Welding wire, 1.2 mm thick, leaves the feeder's rolls at 2 to 20 m/min and has to cross into a torch's liner without buckling. Design the small guide that bridges this stretch.

X = 0 is the front face of the torch's plug, plus toward the rolls. A threaded adapter holds the guide in a reamed 5 mm bore from X = −11.6 to 4. The liner, bore 1.8, ends at X = −15 and must not be pressed on. The rolls leave room up to X = 10, but the space between them narrows, so the guide's end should be slim. It must stay in the adapter without a screw. Rubbing wire is the only load. Number a year: 300.

Wire under push buckles wherever it is free, so the guide should fill nearly the whole gap. It runs from X = −14.8, just 0.2 mm short of the liner, to X = 8, close to the rolls.

Steel stands the rubbing wire better than brass, and a free-cutting grade helps with a 2 mm hole nearly 23 mm deep. That bore leaves the wire 0.8 mm of play: enough for a bent end, too little to fold. Both ends of the bore are chamfered.

The outside is a plain Ø5.03, which presses into the 5 mm bore and needs no other fastening. The last 3 mm taper to Ø3.2 to reach in between the rolls. It is turned and drilled from bar, then blackened against rust.

CAD program (FreeCAD, mm):

```python
"""Outlet guide."""

import FreeCAD as App
import Part
from FreeCAD import Vector

EDGE = 0.5  # lead-in and edge chamfer
POWER_PLUG_L = 61.5
LINER_HEAD_X = 35.5
LINER_HEAD_L = 11
OUTLET_D = 5
OUTLET_REAR = LINER_HEAD_X + LINER_HEAD_L + 0.2 - POWER_PLUG_L
OUTLET_FRONT = 8
OUTSIDE_R = (OUTLET_D + 0.03) / 2
BORE_R = 2 / 2
BORE_EDGE = 0.3  # chamfer at both ends of the bore


def half_section():
    """The face that is revolved about X: outside and bore."""
    points = [
        # outside
        Vector(OUTLET_REAR, OUTSIDE_R - EDGE, 0),
        Vector(OUTLET_REAR + EDGE, OUTSIDE_R, 0),
        Vector(5, OUTSIDE_R, 0),
        Vector(OUTLET_FRONT, 3.2 / 2, 0),
        # bore
        Vector(OUTLET_FRONT, BORE_R + BORE_EDGE, 0),
        Vector(OUTLET_FRONT - BORE_EDGE, BORE_R, 0),
        Vector(OUTLET_REAR + BORE_EDGE, BORE_R, 0),
        Vector(OUTLET_REAR, BORE_R + BORE_EDGE, 0),
    ]
    return Part.Face(Part.makePolygon(points + points[:1]))


result = half_section().revolve(Vector(0, 0, 0), Vector(1, 0, 0), 360)
Part.show(result)
```
